Two tanks a year for nitrogen tetroxide are each made of two equal halves, so four halves are needed. A tank must hold at least 49 litres at 16 bar. The halves are welded to the two faces of a flat titanium ring, 3 mm thick, with a bore of 468 and an outside of 528 mm. The finished tank sits in a round opening of 484 mm, with the ring bolted over its edge. At its pole each half takes a welded port with a 25.9 mm spigot. A thin heater band is bonded outside, between 26 and 44 degrees from the pole.

A sphere carries pressure with the least metal, so each half is a plain hemisphere. The 484 opening sets its size: with an inside radius of 236 and a 2 mm wall it is 476 across, which leaves 4 mm all round and gives 55 litres a tank. Titanium grade 2 resists the oxidiser, welds to the ring and can be spun. One mandrel serves all four pieces. At 16 bar the wall carries 1.6 x 237 / (2 x 2) = 95 MPa against a yield of 275. The ring holds the edge back and adds bending there, so the welded tank still needs a proof test. The rim lands square on the ring, just outside its bore. The hole at the pole is 26 mm, a close fit for the port's spigot before welding.

The part in CadQuery (millimetres):

```python
"""Oxidiser dome."""

import math
import cadquery as cq

OXIDISER_R = 236
TANK_WALL = 2
PORT_SPIGOT = 26


def polar(radius, angle):
    return radius * math.cos(math.radians(angle)), radius * math.sin(math.radians(angle))


radius = OXIDISER_R
hole = PORT_SPIGOT / 2
hole_angle = math.degrees(math.acos(hole / radius))


def dome_point(r, angle):
    """A point in XZ at a distance r from the centre of the dome, which lies at z = radius."""
    x, depth = polar(r, angle)
    return x, radius - depth


outside = radius + TANK_WALL

# The section of the wall, from the hole at its pole (z = 0) to its girth
result = (
    cq.Workplane("XZ")
    .moveTo(*dome_point(radius, hole_angle))
    .threePointArc(dome_point(radius, 45), dome_point(radius, 0))
    .lineTo(*dome_point(outside, 0))
    .threePointArc(dome_point(outside, 45), dome_point(outside, hole_angle))
    .close()
    .revolve(360, (0, 0, 0), (0, 1, 0))
)
```
